Through this door, 200 a year, kitchen staff reach the settings of a pump in a splashed cabinet. Its front is flush with an opening 160 mm wide and 694 high; from the middle of that front, lift-off hinges with leaves for the front face turn about an axis 79 mm to the right and 4.2 forward, at 247 above and below, and a flush latch that needs a 19 × 85 mm cut-out and is 14 deep sits 48 to the left at mid-height. Foam strips 4 mm wide, centred 72.5 to each side and 339.5 above and below, are squeezed to 2.25 mm between the door's back and stops 16.25 behind the front, and press on it with up to 99 N in all; at top and bottom they stick to 10 × 3 mm bars, 139.6 long, that lie across the door's back.

One latch at mid-height has to hold a tall, narrow door evenly on its foam, so the door needs stiff long edges. It is 1.2 mm 304 stainless sheet, cut by laser and folded into a tray 155 × 689 mm, with a 2.5 mm gap all round in the opening.

The tray is 14 mm deep: 16.25 mm to the stops less 2.25 mm of squeezed foam. Along the long sides the flanges end in lips, turned in 7 mm behind the face. The lips stiffen these edges against the foam's 99 N, and they are the foam's seat. Their bend takes 2.7 mm, which leaves 4.3 mm of flat for the 4 mm strip.

The short sides have plain flanges. The bars fit between the lips there, with 0.7 mm at each end, and continue the seat across the door.

Folding alone would let water past the foam at the tray's four corners. Where the folds meet, it leaves a notch 2.7 mm square in the front, and at the back, lips that ended where the short sides' bends begin would leave 1.5 mm open before the short flange, outside the foam. So the long flanges and their lips run on to 0.2 mm from the short flanges, which is room to fold them. The corners are then TIG-welded shut, with filler in the notch, and ground to the folds' rounding; the model shows them closed, but with the edges between the flanges still square. The bars' joints with flanges and lips are welded shut and ground flush too, all before the foam goes on.

The latch's cut-out is 13 mm from the lip beside it, which leaves room for the latch's fixing behind the sheet.

The model, in FreeCAD:

```python
"""Door, lying face up: the origin is the middle of its front, x points to the right and y to the door's top."""

import FreeCAD as App
import Part
from FreeCAD import Vector

Z = Vector(0, 0, 1)
XZ = App.Placement(Vector(), App.Rotation(Vector(1, 0, 0), 90))  # profile x along x, y along z
YZ = App.Placement(Vector(), App.Rotation(Vector(1, 1, 1), 120))  # profile x along y, y along z
SKIN, SKIN_R = 1.2, 1.5  # the sheet's thickness and inside bend radius
WELD_DIP = 0.1  # the weld in a corner's notch is ground this far under the folds' rounding
BASE_Z = 120
BODY_W = 200
FRAME_Z = 894
POST = 20
RAIL_H = 40
POST_L = FRAME_Z - BASE_Z
OPENING_W = BODY_W - 2 * POST
OPENING_H = POST_L - 2 * RAIL_H
DOOR_GAP = 2.5
DOOR_T = 14
DOOR_W, DOOR_H = OPENING_W - 2 * DOOR_GAP, OPENING_H - 2 * DOOR_GAP
DOOR_LIP = 7  # folded in behind the door's long edges
LATCH_X = -48
LATCH_CUT_W = 19
LATCH_CUT_H = 85


def block(x, y, z):
    """Each side is (from, to), or a width about the middle."""
    spans = [side if isinstance(side, tuple) else (-side / 2, side / 2) for side in (x, y, z)]
    return Part.makeBox(*(abs(b - a) for a, b in spans), Vector(*(min(span) for span in spans)))


def rounded_rectangle(w, h, r):
    """A face in XY, centred on the origin."""
    x, y = w / 2, h / 2
    a, b = x - r, y - r
    return Part.Face(Part.Wire([
        Part.makeLine(Vector(-a, -y, 0), Vector(a, -y, 0)),
        Part.makeCircle(r, Vector(a, -b, 0), Z, 270, 360),
        Part.makeLine(Vector(x, -b, 0), Vector(x, b, 0)),
        Part.makeCircle(r, Vector(a, b, 0), Z, 0, 90),
        Part.makeLine(Vector(a, y, 0), Vector(-a, y, 0)),
        Part.makeCircle(r, Vector(-a, b, 0), Z, 90, 180),
        Part.makeLine(Vector(-x, b, 0), Vector(-x, -b, 0)),
        Part.makeCircle(r, Vector(-a, -b, 0), Z, 180, 270),
    ]))


def extrude_both(section, amount, placement):
    """Extrude a section drawn in XY by the amount each way, then place it."""
    solid = section.translated(Z * -amount).extrude(Z * (2 * amount))
    return solid.transformed(placement.toMatrix())


def channel_section(width, depth, t, r):
    """A folded U: its back lies on the x axis, and its legs hang down."""
    outer = rounded_rectangle(width, 2 * (depth + r), r + t)
    inner = rounded_rectangle(width - 2 * t, 2 * (depth + r - t), r)
    section = outer.cut(inner).translated(Vector(0, -depth - r, 0))
    return section.common(Part.makePlane(width, 2 * depth, Vector(-width / 2, -depth, 0)))


def pan(w, d, h, t, r, lip):
    """A sheet with its face on z = 0 and four flanges folded down; the two along x cover the ends of the others, which end in a lip.
    Its corners are drawn welded shut."""
    bend = r + t
    middle = Vector(0, -h / 2, 0)
    sheet = extrude_both(rounded_rectangle(w, h, bend).translated(middle), d / 2, XZ)
    sheet = sheet.cut(block(w - 2 * lip, d - 2 * t, (-h, -h / 2)))
    sheet = sheet.cut(extrude_both(rounded_rectangle(w - 2 * t, h - 2 * t, r).translated(middle), d / 2 - t, XZ))
    for side in (-1, 1):  # room for the bends along x
        sheet = sheet.cut(block(2 * w, (side * (d / 2 - bend), side * d), (-bend, h)))
    parts = [extrude_both(channel_section(d, h, t, r), w / 2 - bend, YZ)]
    for turn, i, j in ((0, 1, 1), (90, -1, 1), (180, -1, -1), (270, 1, -1)):  # weld in the notches where the folds meet
        corner = App.Placement(Vector(i * (w / 2 - bend), j * (d / 2 - bend), -bend), App.Rotation(Z, turn))
        parts.append(Part.makeSphere(bend - WELD_DIP, Vector(), Z, 0, 90, 90).transformed(corner.toMatrix()))
    return sheet.multiFuse(parts).removeSplitter()


door = pan(DOOR_W, DOOR_H, DOOR_T, SKIN, SKIN_R, DOOR_LIP)
latch_cut = rounded_rectangle(LATCH_CUT_W, LATCH_CUT_H, 1).extrude(Z * -SKIN)
door = door.cut(latch_cut.translated(Vector(LATCH_X, 0, 0)))

result = door
Part.show(result)
```
